A lifting door on a firefighting robot turns on a cross shaft, and one of these supports each end of it. Sixty a year.

Positions are for the left end: x from the robot's middle, y from the shaft's axis, z from the mounting face.

The mounting face is a steel bar from x = 291 to 351, with M6 threads at x = 310 and y = -100, 0 and 100. Under the support it also has 14 mm holes at x = 332 and y = -88, 12 and 112, which clear the heads of other screws. The shaft is 20 mm across, lies at z = 467, and ends at x = 346 with an M10 thread in its end. The door's arm swings just inboard of that end, and its bush reaches x = 345.7. Insulation begins at x = 360. An actuator's foot stands on the same bar from y = 176 rearward.

Opening the door pulls the shaft's end with 2.5 kN: up to 1.6 kN forward and about 2 kN upward. It is warm and dry when shut, and wet from the monitor when open.

The forward pull acts 467 mm above the feet, so the support should be deep in that direction and may be thin across it. An upright plate with a folded foot does this: 5 mm stainless 304, laser-cut and folded once.

The plate is 260 mm long at the foot and tapers to a round head of 52 mm. Its foot turns inward by 60 mm onto the bar. With screws in the bar's three threads, tilting about the front edge would put about 3.3 kN on the rear one before prying, and an M6 stainless screw carries about 9. But the middle of the plate stands 38.5 mm outboard of those threads, and the foot ends 19 mm inboard of them. So the foot would pry, and the rear screw would take 3.3 x 57.5 / 19, about 10 kN. The 80 mm of foot round it would bend at about 380 MPa, and 304 yields at 210.

So the foot has four M6 screws close to the plate, at x = 334 and y = -70, -35, 35 and 70, where their heads just clear the fold. Their holes end less than 4 mm from the fold, which would draw them out of round, so they are not laser-cut but drilled after folding. The bar's designer is asked for four M6 threads there, in place of the three. The right end takes the same part turned half round, on a bar with its 14 mm holes at the same y, so the screws lie alike before and behind the shaft. At both ends 8 mm of bar or more remain between a thread and the nearest of those holes.

The rearmost screw takes about 2.5 kN, or 2.5 x 57.5 / 43, about 3.4, with prying. The two behind the shaft hold 4.6 kN together, 14.5 mm from the middle of the plate. The 95 mm of foot round them bend at about 170 MPa, or 195 across the screw holes. That is under the yield, but not by much, and is to be tested.

Two round windows, 130 and 80 mm, take 0.7 kg out of the plate. Beside the upper one, legs of 35 mm remain. Tilting puts 16 MPa into them, the lift 6, and bending from the shear 31, so about 53 MPa in all.

The shaft butts against the inner face, and one M10 bolt through a 10.5 hole clamps it. Bolted so at both ends, the shaft also ties the two supports together sideways.

The part in CadQuery (millimetres):

```python
"""Door cheek."""

import cadquery as cq

SIDES = (1, -1)
HULL_TOP = 575
COVER_T = 5
COVER_Z = HULL_TOP + COVER_T
DOOR_PIVOT = (20, 1055)
CHEEK_IN = 346
CHEEK_T = 5
CHEEK_L = 260
CHEEK_FOOT = 60
MOUNT_T = 8
MOUNT_Z = COVER_Z + MOUNT_T
CLEAR = {3: 3.4, 4: 4.5, 5: 5.5, 6: 6.6, 8: 9, 10: 11, 12: 13}

CHEEK_SCREWS = [(s * (CHEEK_IN - 12), DOOR_PIVOT[0] + y) for s in SIDES for y in (-70, -35, 35, 70)]  # close to the plate, so that the foot pries little


def make_door_cheek():
    """Carries the left end of the door's shaft. x is from the robot's middle and y from the shaft's axis, but z is from the floor, 588 below the mounting face."""
    x, foot, top, half = CHEEK_IN + CHEEK_T, MOUNT_Z, DOOR_PIVOT[1], CHEEK_L / 2
    inside = cq.Workplane("YZ", origin=(CHEEK_IN, 0, 0))
    outside = cq.Workplane("YZ", origin=(x, 0, 0))
    wall = [(-half, foot), (half, foot), (half, foot + 50), (26, top), (-26, top), (-half, foot + 50)]
    flange = cq.Workplane("XY", origin=(x - CHEEK_FOOT, 0, foot)).box(CHEEK_FOOT, CHEEK_L, CHEEK_T, centered=(False, True, False))
    return (
        inside.polyline(wall).close().extrude(CHEEK_T)
        .union(flange)
        .edges(cq.selectors.NearestToPointSelector((CHEEK_IN, 0, foot + CHEEK_T))).fillet(CHEEK_T)
        .edges(cq.selectors.NearestToPointSelector((x, 0, foot))).fillet(2 * CHEEK_T)
        .union(cq.Workplane("YZ", origin=(CHEEK_IN, 0, top)).circle(52 / 2).extrude(CHEEK_T))
        .copyWorkplane(outside).pushPoints([(0, top)]).hole(10.5, CHEEK_T)
        .copyWorkplane(outside).pushPoints([(0, foot + 130)]).hole(130, CHEEK_T)
        .copyWorkplane(outside).pushPoints([(0, foot + 270)]).hole(80, CHEEK_T)
        .copyWorkplane(cq.Workplane("XY", origin=(0, 0, foot + CHEEK_T)))
        .pushPoints([(u, v - DOOR_PIVOT[0]) for u, v in CHEEK_SCREWS if u > 0])
        .hole(CLEAR[6], CHEEK_T)
    )


result = make_door_cheek()
```
